Two posts tie a gate lock's back cover to its case, and one of them also guides and catches the deadbolt. One design serves both places. Heights are from the lock's mounting plane.
- Top: welded to the underside of the case's sheet at 27.5 mm.
- Bottom: the cover's screw seat at 5.75 mm. An M4 x 8 screw comes through the 1.5 mm cover.
- The deadbolt's carrier, from 6 to 22 mm, slides along the post by a slot 6.8 mm wide. It must not lift or drop by more than 0.3 mm.
- A 2 mm toothed plate, from 8.2 to 10.2 mm, catches the post in three gates, the middle one 7 mm wide, with up to 500 N sideways.
- The carrier is lowered over the post at assembly.
- Greased, but not sealed from damp.
- 120,000 a year.

Teeth that catch a round post would meet it on a line. A square one gives them a flat, so the shank is 6.5 mm square: 0.15 mm clear on each side in the slot and 0.25 mm in the middle gate.

Above 22.25 mm it becomes a 9 mm round head. The shoulder stops the carrier from lifting, and the cover's seat stops it from dropping, each with 0.25 mm of play. Even without the cover's help, 500 N acting 14 mm below the shoulder bends the shank to only 500 x 14 / 45.8 = 153 MPa.

The piece is cold headed from C10C, which forms and welds well, then drilled and tapped M4, 8 mm deep; the screw uses 6.5 mm. A raised ring on the head melts into the case in one projection weld. The corners at the free end are bevelled to lead the carrier on. Zinc plating protects it.

The part in FreeCAD (millimetres):

```python
"""Post, the same way up as in the lock. Its z = 0 is the free end, 5.75 mm above the mounting plane; CASE_H and the names in _Z count from that plane."""

from math import radians, tan

import FreeCAD as App
import Part
from FreeCAD import Vector

SHEET = 1.5
TAP_DRILL = {2.5: 2.05, 4: 3.3}
DRILL_POINT = 118
CASE_H = 29
WELD_H = 0.3  # a weld ring's height once it is pressed down
CEILING_Z = CASE_H - SHEET
LATCH_Z = 14
POST_W = 6.5
POST_R = 0.5
POST_HEAD_D = 9
POST_RING = 1.5
POST_TAP = 8
BOLT_Z = LATCH_Z
CARRIER_H = 16
SEAT_Z, SHOULDER_Z = (BOLT_Z + side * (CARRIER_H / 2 + 0.25) for side in (-1, 1))  # the carrier slides between them


def turned(profile):
    """A round body through (radius, z)."""
    points = [Vector(r, 0, z) for r, z in profile]
    face = Part.Face(Part.makePolygon(points + points[:1]))
    return face.revolve(Vector(0, 0, 0), Vector(0, 0, 1), 360)


def drilled(d, depth):
    """The room that a twist drill leaves below z = 0."""
    return turned([(0, 0), (d / 2, 0), (d / 2, -depth), (0, -depth - d / 2 / tan(radians(DRILL_POINT / 2)))])


def tap_drill_depth(thread, depth):
    return depth + 0.6 * thread


def tapped(thread, depth):
    return drilled(thread, depth).fuse(drilled(TAP_DRILL[thread], tap_drill_depth(thread, depth))).removeSplitter()


def weld_ring(outer, inner, z, welded):
    """The profile of a projection that is welded on at height z: pressed flat, or the sharp ridge that makes it."""
    crest = [(outer, z), (inner, z)] if welded else [(outer, z - WELD_H), ((outer + inner) / 2, z + WELD_H)]
    return [*crest, (inner, z - WELD_H)]


def post_profile(welded):
    r, tip, length = POST_HEAD_D / 2, POST_W / 2 - POST_R / 2, CEILING_Z - SEAT_Z
    return [(0, 0), (tip, 0), (r, r - tip), *weld_ring(r, r - POST_RING, length, welded), (0, length - WELD_H)]


def post_form(welded):
    height = SHOULDER_Z - SEAT_Z
    square = Part.makeBox(POST_W, POST_W, height, Vector(-POST_W / 2, -POST_W / 2, 0))
    square = square.makeFillet(POST_R, [e for e in square.Edges if e.BoundBox.ZLength > height / 2])
    around = Part.makeCylinder(POST_HEAD_D, height).cut(square)
    return turned(post_profile(welded)).cut(around)


welded = True

post = post_form(welded).cut(tapped(4, POST_TAP).rotated(Vector(0, 0, 0), Vector(0, 1, 0), 180))

result = post
Part.show(result)
```
